On a gearbox's output shaft a pinion has to sit a fixed distance from the shaft's shoulder. Please design what goes between them.

Measured from the shoulder, the pinion's hub begins at 9.6 mm. The shaft is 32 mm in diameter, the shoulder 40 mm, with a 1 mm fillet in the corner. The hub is 50 mm across. The shaft's key is 10 mm wide, its top lies 19 mm from the axis, and it starts 6 mm from the shoulder, so it reaches into this space.

The warm pinion is drawn up hard against the part, and in use the helical teeth push along the shaft with up to 1.2 kN. The whole stack turns inside a 71 mm hole. We need 200 a year.

A plain ring would foul the key, which covers the last 3.6 mm of the gap, so this ring has a keyway right through: 12 mm wide and cut to 20 mm from the axis, 1 mm clear of the key all round.

The length, 9.6 mm, places the pinion, so both faces are turned square. The bore is 32.2 mm and slides on by hand. Chamfers of 1 mm at both ends clear the shaft's fillet, and the ring can go on either way round. Outside it measures 48 mm, which covers the shoulder and stays just inside the hub.

About 245 mm² bears on the shoulder, so 1.2 kN gives only 5 MPa. C45 keeps the faces from bruising when the pinion is drawn home. The ring is turned from bar, the keyway broached, and the part blackened.

CAD program (CadQuery, mm):

```python
"""Pinion spacer."""

import cadquery as cq

BEAM = 200
STRIP_FLAT = 3
STRIP_STOCK = 0.4
STRIP_T = STRIP_FLAT - STRIP_STOCK
SEAT_Z = BEAM + STRIP_T
BLOCK_H = 36
PINION_Z = BEAM + 5
PINION_H = 42
PLATE_T = 22
PLATE_Z = SEAT_Z + BLOCK_H
DECK_Z = PLATE_Z + PLATE_T
SLIDE_T = 10
GEARBOX_Z = DECK_Z + SLIDE_T
SHAFT_D = 32
SHAFT_FILLET = 1
SHOULDER_H = 14
SPACER_D, SPACER_H = 48, GEARBOX_Z - SHOULDER_H - PINION_Z - PINION_H
SPACER_WAY_B, SPACER_WAY_R = 12, 20  # its keyway passes over the shaft's key

spacer = (
    cq.Workplane("XY")
    .circle(SPACER_D / 2)
    .circle((SHAFT_D + 0.2) / 2)
    .extrude(SPACER_H)
    .faces("|Z")
    .edges(cq.selectors.RadiusNthSelector(0))
    .chamfer(SHAFT_FILLET)
    .faces("|Z")
    .edges(cq.selectors.RadiusNthSelector(-1))
    .chamfer(0.5)
)
keyway = cq.Workplane("XY").box(SPACER_WAY_R, SPACER_WAY_B, SPACER_H, centered=(False, True, False))

result = spacer.cut(keyway)
```
